- Outer half of a toy robot's left foot, closed round its wheel drive.
- Datum: the floor under the seam; x outward, y back, z up.
- Gear case: to x 11.3, y -31 to 31, z 1.5 to 29. Its ears, 1.5 mm thick on this side, have holes at (y, z) = (-14.2, 26) and (27.3, 25.1); 2.3 x 10 mm tapping screws come from the inner half, their tips at x 6.9.
- Toe screw, also from there: 2.3 x 6.5 mm, its tip at x 4.1, at (-40.2, 6.2), with a socket 0.8 mm deep for a 4.6 mm post.
- Tyres: 22.4 mm, out to x 12.8, axle at (21, 11). Toe roller: 7.5 x 5 mm on a 2 x 12 mm pin at (-32, 3.75).
- Two 2.5 mm pins from the inner half, at (±6.5, 27), end at x -1.1. The stays on them end at x -4.6 and carry the toy, up to 35 N each. The pins' spacing scatters.
- Leg's ankle pin: 5 mm, z 23; it slides 0.16 mm up and down. Leg face: x 19.2.
- Motor leads: two 0.8 mm wires, over the motor at z 22.6, under the front pin's boss and up through the roof at y 0, x 2.4 to 4.2.
- Pull: 67 N sideways.
- 200,000 a year.

The stays carry the weight, so the far ends of their pins need support on this side too. Two bosses reach across the seam to x -4.5, 0.1 mm from the stays, on bulkheads that run to the outer wall. The front seat is a round 2.55 mm hole. The rear one is a level slot with 0.2 mm more at each end, which still bears the load but accepts the scatter in spacing.

The ankle pin runs in an upright slot 5.4 mm high. It guides the leg and takes none of the weight.

The piece is moulded in ABS with a 1.4 mm wall, and the sole stands 1.3 mm off the floor, open round wheel and roller. Screw posts end on the gear case's ears, so closing the foot clamps the drive. The bulkheads are the weak spot under a sideways pull: I estimate lasting strength to only about 24 N, short of the 67 N, and samples have to be pulled.

The part in CadQuery (millimetres):

```python
"""Left foot outer."""

import math
import cadquery as cq

LIMB_WALL = 1.4
RIB = 1.2
SKIN_DRAFT, RIB_DRAFT = 2, 0.6
SHUT_DRAFT = 4  # where the halves of a mould shut on each other along its pull
PLAY = 0.1
POST_D = 4.6
PILOT_D = 1.85
SPIGOT = 0.8
ANKLE_Z = 23
ROD_Z, ROD_D = 66, 2.5
ROD_YS = (-6.5, 6.5)
RUN = 0.2  # play of a moulded pivot
STAY_X = -5.1
STAY_L = 39
STAY_T = 1
STAY_PLAY = 0.05
STAY_PIN_L = 8
STAY_CORED, SLOT_PLAY = 8, 0.2  # how far from the seam the pins' bosses are cored; the room at each end of a slotted seat
STAY_PIN_Z = ROD_Z - STAY_L
STAY_BOSS = 5.2
ANKLE_PIN = 5
ANKLE_FACE = 19
ANKLE_FLOAT = 0.2  # the pins slide 0.16 in the foot, as the stays are shorter than the leg
FOOT = tuple((y0, z, y1, z, half, full, 0.86, 0.55) for z, y0, y1, half, full in (
    (-1, -44.2, 36.4, 19.7, 0.82), (5, -44.4, 36.9, 19.9, 0.82), (11, -44.3, 37.2, 19.9, 0.82), (16, -43, 36.8, 19.2, 0.78), (21, -39, 35.5, 17.5, 0.67),
    (26, -29, 33.2, 15.3, 0.64), (33.5, -22, 26.5, 11.2, 0.66)))
SOLE = tuple((y0, z, y1, z, half, 0.82, 0.86, 0.55) for z, y0, y1, half in ((-2, -38.4, 33.4, 14.4), (35, -66, 53, 42)))  # the bevel under the band
SOLE_Z, FOOT_TOP = 1.3, 31.5
UPPER = [(-60, 5.6, 0), (-36, SOLE_Z, 0), (60, SOLE_Z, 0), (60, FOOT_TOP, 0), (-19.6, FOOT_TOP, 0), (-20.8, 18.4, 4), (-32, 14.4, 20), (-60, 10.4, 0)]  # the sole turns up at the toe; the band's ledge rises round the toe into the instep
TOE, TOE_AT = (17.7, 19.6, 12.2), (-22.8, 13.5)  # the dome's half axes, and its middle
TOE_SCREW, TOE_WAY = (-40.2, 6.2, -SPIGOT), (-8, -6)
FOOT_STUD, STUD_RISE = (-8, 7.8, 3.6), 0.5
CASE_EARS, EAR_T = [(-14.2, 26), (27.3, 25.1)], 1.5  # the rear screw's tube stands clear of the stretched tyre
ROLLER_Y, ROLLER_D, ROLLER_W = -32, 7.5, 5
LEG_WAY = (2.6, 5)  # half length and reach of the opening in the foot's top, for the wires
WHEEL_D = 22
WHEEL_W = 4.5
WHEEL_X = 8.3
AXLE_D = 2
ROLLER_PIN_L = 12
AXLE_AT = (21, WHEEL_D / 2)
Z = cq.Vector(0, 0, 1)


def tan(degrees):
    return math.tan(math.radians(degrees))


def oblong(u0, u1, v0, v1, radius=0):
    return [(u0, v0, radius), (u1, v0, radius), (u1, v1, radius), (u0, v1, radius)]


def contour(points, w, grow=0):
    """A closed outline at x = w, offset by grow: corners (y, z, radius) joined by lines."""
    spots = [cq.Vector(*p[:2]) for p in points]
    near = list(zip(spots[-1:] + spots[:-1], spots, spots[1:] + spots[:1]))
    hand = math.copysign(1, sum(b.cross(c).z for _, b, c in near))
    corners = []
    for (a, b, c), (_, _, radius) in zip(near, points):
        into, out = (b - a).normalized(), (c - b).normalized()
        tip = b + (into + out).cross(Z) * (hand * grow / (1 + into.dot(out)))
        turn = math.atan2(into.cross(out).z, into.dot(out))
        radius = radius and max(radius + grow * math.copysign(1, turn * hand), 0.2)
        leg, bulge = radius * abs(math.tan(turn / 2)), radius * (1 / math.cos(turn / 2) - 1)
        corner = (tip - into * leg, tip + (out - into).normalized() * bulge, tip + out * leg) if radius else (tip,)
        corners.append([cq.Vector(w, p.x, p.y) for p in corner])
    edges = []
    for corner, following in zip(corners, corners[1:] + corners[:1]):
        if len(corner) == 3:
            edges.append(cq.Edge.makeThreePointArc(*corner))
        edges.append(cq.Edge.makeLine(corner[-1], following[0]))
    return cq.Wire.assembleEdges(edges)


def prism(points, w0, w1, grow=0, draft=0):
    """The outline at w0 carried to w1; with a draft it narrows on the way (widens, if negative)."""
    start = contour(points, w0, grow)
    if not draft:
        return cq.Solid.extrudeLinear(start, [], cq.Vector(w1 - w0, 0, 0))
    return cq.Solid.makeLoft([start, contour(points, w1, grow - abs(w1 - w0) * tan(draft))], True)


def rib(u0, u1, v0, v1, w0, w1):
    """A rib with its tip at w0, drafted toward its root at w1."""
    return prism(oblong(u0, u1, v0, v1), w0, w1, draft=-RIB_DRAFT)


def pocket(points, w0, w1, play=PLAY, draft=RIB_DRAFT):
    """A drafted pocket, open at w0, that leaves this play round the outline at its floor w1."""
    return prism(points, w0, w1, play + abs(w1 - w0) * tan(draft), draft)


def peg(u, v, d, w0, w1, draft=0, seam=(0.8, 0.6)):
    """A round of diameter d at w0 that runs to w1; with a draft it narrows on the way (widens, if negative)."""
    plane, length = cq.Plane(origin=(w0, u, v), xDir=(0, *seam), normal=(w1 - w0, 0, 0)), abs(w1 - w0)
    if draft:
        shape = cq.Solid.makeCone(d / 2, d / 2 - length * tan(draft), length)
    else:
        shape = cq.Solid.makeCylinder(d / 2, length)
    return shape.moved(cq.Location(plane))


def beyond(plane, w=0):
    """All that lies past the level w on that side."""
    return cq.Workplane(plane).workplane(offset=w).rect(600, 600).extrude(300)


def bodies(shapes):
    return cq.Workplane().newObject(list(shapes))


def blend(rows):
    """A curve from 0 to 1 through rows of numbers that never overshoots them."""
    steps = [max(math.dist(a[:2], b[:2]), math.dist(a[2:4], b[2:4]), abs(a[4] - b[4])) for a, b in zip(rows, rows[1:])]
    rates = [[(q - p) / h for p, q in zip(a, b)] for a, b, h in zip(rows, rows[1:], steps)]
    slopes = [[2 * p * q / (p + q) if p * q > 0 else 0 for p, q in zip(a, b)] for a, b in zip(rates, rates[1:])]
    slopes = [rates[0], *slopes, rates[-1]]

    def row(share):
        s, k = share * sum(steps), 0
        while k < len(steps) - 1 and s > steps[k]:
            s, k = s - steps[k], k + 1
        t, h = s / steps[k], steps[k]
        return [(1 + 2 * t) * (1 - t) ** 2 * a + t * (1 - t) ** 2 * h * p + t * t * (3 - 2 * t) * b + t * t * (t - 1) * h * q for a, b, p, q in zip(rows[k], rows[k + 1], slopes[k], slopes[k + 1])]
    return row


def arches(sections, count):
    """Points and outward normals of a smooth body's arches. A section (u0, v0, u1, v1, depth, fullness, fullness, crest) arches from rim to rim; a fullness of 0.55 is an ellipse, 0.9 nearly square."""
    row = blend(sections)

    def spot(share, turn):
        u0, v0, u1, v1, depth, full0, full1, crest = row(share)
        start, end = cq.Vector(u0, v0), cq.Vector(u1, v1)
        rim, full, t = (start, full0, turn) if turn <= 1 else (end, full1, 2 - turn)
        run = start + (end - start) * crest - rim
        handles = (rim, rim + run.normalized() * (full * depth * tan(SKIN_DRAFT)) + Z * (full * depth), rim + run * (1 - full) + Z * depth, rim + run + Z * depth)
        return sum((p * f for p, f in zip(handles, ((1 - t) ** 3, 3 * t * (1 - t) ** 2, 3 * t * t * (1 - t), t ** 3))), cq.Vector(0, 0, 0))

    def normal(share, turn):
        return (spot(share + 0.002, turn) - spot(share - 0.002, turn)).cross(spot(share, turn + 0.002) - spot(share, turn - 0.002)).normalized()

    hand = math.copysign(1, normal(0.5, 1).z)
    return [[(spot(i / (count - 1), k / 6), normal(i / (count - 1), k / 6) * hand) for k in range(-1, 14)] for i in range(count)]


def pod(sections, grow=0, count=16):
    """Half of a smooth body, offset by grow."""
    wires = []
    for i, arch in enumerate(arches(sections, count)):
        points = [spot + normal * grow for spot, normal in arch]
        if i in (0, count - 1):
            square = (arch[-2][0] - arch[1][0]).cross(Z).normalized()
            level = sum(p.dot(square) for p in points) / len(points)
            points = [p + square * (level - p.dot(square)) for p in points]
        points = [cq.Vector(p.z, p.x, p.y) for p in points]
        wires.append(cq.Wire.assembleEdges([cq.Edge.makeSpline(points, parameters=list(range(len(points)))), cq.Edge.makeLine(points[-1], points[0])]))
    return cq.Workplane(obj=cq.Solid.makeLoft(wires)).intersect(beyond("YZ"))


def hollow(half, room, standing):
    """Takes out the room but for the ribs and bosses that stand in it; these may reach past the parting."""
    half = half.cut(room.cut(bodies(standing)))
    proud = [cq.Workplane(obj=solid).cut(beyond("YZ")).val() for solid in standing if solid.BoundingBox().xmin < -0.01]
    return half.union(bodies(proud))


def posts(screws, **more):
    """Posts for tapping screws, with their tips at the level w of each screw (u, v, w)."""
    return [peg(u, v, POST_D, w, w + 36, -1, **more) for u, v, w in screws]


def pilots(screws, depth, d=PILOT_D):
    return [peg(u, v, d + 0.06, w - 0.5, w + depth, 0.5) for u, v, w in screws]


def toe(grow=0):
    """The dome that stands inside the band."""
    half = cq.Workplane("YZ").sphere(1, angle1=0).val()
    x, y, z = (axis + grow for axis in TOE)
    dome = half.transformGeometry(cq.Matrix([[x, 0, 0, 0], [0, y, 0, TOE_AT[0]], [0, 0, z, TOE_AT[1]]]))
    return cq.Workplane(obj=dome).intersect(beyond("XY", SOLE_Z + 7))


def foot_skin(grow=0):
    band = pod(FOOT, grow).intersect(pod(SOLE, grow, 4)).intersect(bodies([prism(UPPER, 0, 24, grow, 1)]))
    return band.union(toe(grow))


def foot_screws():
    """At the gear case's two ears, which the halves clamp between them."""
    return [(u, v, EAR_T) for u, v in CASE_EARS]


def foot_ways():
    """The openings along the seam: for the wheels, the roller, and the stays and wires."""
    half, reach = LEG_WAY
    wheel = peg(*AXLE_AT, WHEEL_D + 1.3, WHEEL_X + WHEEL_W + 0.6, -1, -SHUT_DRAFT)
    return [cq.Workplane(obj=wheel).cut(beyond("XY", 5)).val(), peg(ROLLER_Y, ROLLER_D / 2, ROLLER_D + 1, -1, ROLLER_W / 2 + RUN),
            pocket(oblong(-half, half, FOOT_TOP - 1.8, 35, 0.5), -1, reach, 0, SHUT_DRAFT)]


def ankle_bore():
    """A short upright slot: it guides the leg's shell, and leaves the weight to the stays."""
    r = ANKLE_PIN / 2
    return prism(oblong(-r, r, ANKLE_Z - r - ANKLE_FLOAT, ANKLE_Z + r + ANKLE_FLOAT, r - 0.05), 12.2, 24, draft=-RIB_DRAFT)


def stay_bosses():
    """For the stays' pins, on bulkheads from the sole to the roof; they reach across the seam to the stays."""
    face = STAY_X + STAY_T / 2 + PLAY
    bosses = [peg(y, STAY_PIN_Z, STAY_BOSS, face, 24, -1, seam=(0, 1)) for y in ROD_YS]
    spans = ((STAY_BOSS - 2, (STAY_PIN_Z, FOOT_TOP - 0.7), face + 0.5), (RIB, (STAY_PIN_Z - 3.6, STAY_PIN_Z - 1), face + 0.5), (RIB, (0, STAY_PIN_Z - 1.5), 11.8))
    walls = [rib(y - thick / 2, y + thick / 2, *span, reach, 24) for y in ROD_YS for thick, span, reach in spans]
    return bosses + walls


def stay_seats():
    """Each pin slides into its seat; a lead-in at the mouth, and a cored hole behind the seat.
    The rear seat is a level slot: it bears the load, and takes up the scatter of the pins' distance."""
    d = ROD_D + STAY_PLAY
    mouth, floor = STAY_X + STAY_T / 2, STAY_X + STAY_PIN_L / 2 + STAY_PLAY
    front, rear = ROD_YS
    seats = [peg(front, STAY_PIN_Z, d, mouth, floor)]
    for y in ROD_YS:
        seats += [peg(y, STAY_PIN_Z, ROD_D + 1, mouth, mouth + 1, 30), peg(y, STAY_PIN_Z, PILOT_D, mouth, STAY_CORED, 1.2)]
    slot = oblong(rear - d / 2 - SLOT_PLAY, rear + d / 2 + SLOT_PLAY, STAY_PIN_Z - d / 2, STAY_PIN_Z + d / 2, 1)
    return seats + [prism(slot, mouth, floor)]


def toe_way(width):
    """From the toe screw out through the bevel: the outline of the web that ties the post to the wall."""
    a, way = cq.Vector(*TOE_SCREW[:2]), cq.Vector(*TOE_WAY)
    b, out = a + way, way.normalized().cross(Z) * (width / 2)
    return [(p.x, p.y, 0) for p in (a + out, b + out, b - out, a - out)]


def make_left_foot_outer():
    u, v, d = FOOT_STUD
    stud = pod(FOOT, STUD_RISE).intersect(bodies([peg(u, v, d, -1, 32)]))
    half = foot_skin().union(stud)
    half = half.union(bodies([peg(0, ANKLE_Z, ANKLE_PIN + 3.4, 14, ANKLE_FACE, 1)]))
    standing = [peg(0, ANKLE_Z, ANKLE_PIN + 2.9, 12.3, 24, -1), peg(ROLLER_Y, ROLLER_D / 2, 3.9, ROLLER_W / 2 + RUN, 24, -1), *stay_bosses()]
    standing += [*posts([TOE_SCREW], seam=TOE_WAY), prism(toe_way(POST_D - 0.6), 0, 24, draft=-1), *posts(foot_screws())]
    half = hollow(half, foot_skin(-LIMB_WALL), standing)
    roller_pin = peg(ROLLER_Y, ROLLER_D / 2, AXLE_D + 0.02, ROLLER_PIN_L / 2 + PLAY, 0, -RIB_DRAFT)
    half = half.cut(bodies([*foot_ways(), roller_pin, ankle_bore(), *stay_seats()]))
    return half.cut(bodies(pilots([TOE_SCREW, *foot_screws()], 5.9)))


result = make_left_foot_outer()
```
